A pool robot must float nose up when its pump eases, so its tail needs weight: at least 3 N as weighed under water, placed low.

Datum: midway between two seats on the tub's floor, at their top. The seats are 36 mm to the left and right, each with a 4.5 mm hole through a 3 mm skin, open to a screwdriver from below. Free space is 14 mm ahead, 15 mm behind, 55 mm to each side and 30 mm up.

It is flooded with chlorinated or salt water all season and must not stain a pool liner. When the robot is dropped or carried nose up, it must stay put. There's no budget for a tool of its own. Order quantity 20,000 a year.

Under water a steel bar loses an eighth of its weight, so 3 N asks for about 0.35 kg. A block of 25 × 100 × 20 mm in stainless 316 weighs 50 cm³ × 8 g = 0.4 kg, and 3.4 N in water. It lies low and keeps inside the free space on all sides.

Plain steel or iron is cheaper by weight, but rusts at the first chip in its paint and would stain the liner. Flat bar needs no mould or die: saw to 100 mm, then drill and tap.

Two M4 threads in the underside, 36 mm either side of the middle, meet the seats' holes. They are 11 mm deep. An M4 × 10 screw passes the 3 mm skin and has 7 mm of thread in the steel, far more than 4 N of weight needs, even in a drop. The outside needs no machining; tumbling takes off the burrs.

The part in OpenSCAD (millimetres):

```openscad
// Ballast. Low in the tail, against the floats in the nose; about the middle of its underside.

$fn = 96;

BALLAST_SIZE = [25, 100, 20];
BALLAST_SCREWS = [-36, 36];
TAPPED = 11;
DRILLED = 14;

eps = 0.01;

// An M4 hole down from z = 0, with the drill's point; turned over, it enters the bar's underside.
module tapped_end() {
    rotate_extrude()
        polygon([
            [0, eps],
            [2, eps],
            [2, -TAPPED],
            [1.65, -TAPPED],
            [1.65, -DRILLED + 1],
            [0, -DRILLED]
        ]);
}

module bar() {
    difference() {
        translate([-BALLAST_SIZE[0] / 2, -BALLAST_SIZE[1] / 2, 0])
            cube(BALLAST_SIZE);
        for (y = BALLAST_SCREWS)
            translate([0, y, 0])
                rotate([180, 0, 0])
                    tapped_end();
    }
}

bar();
```
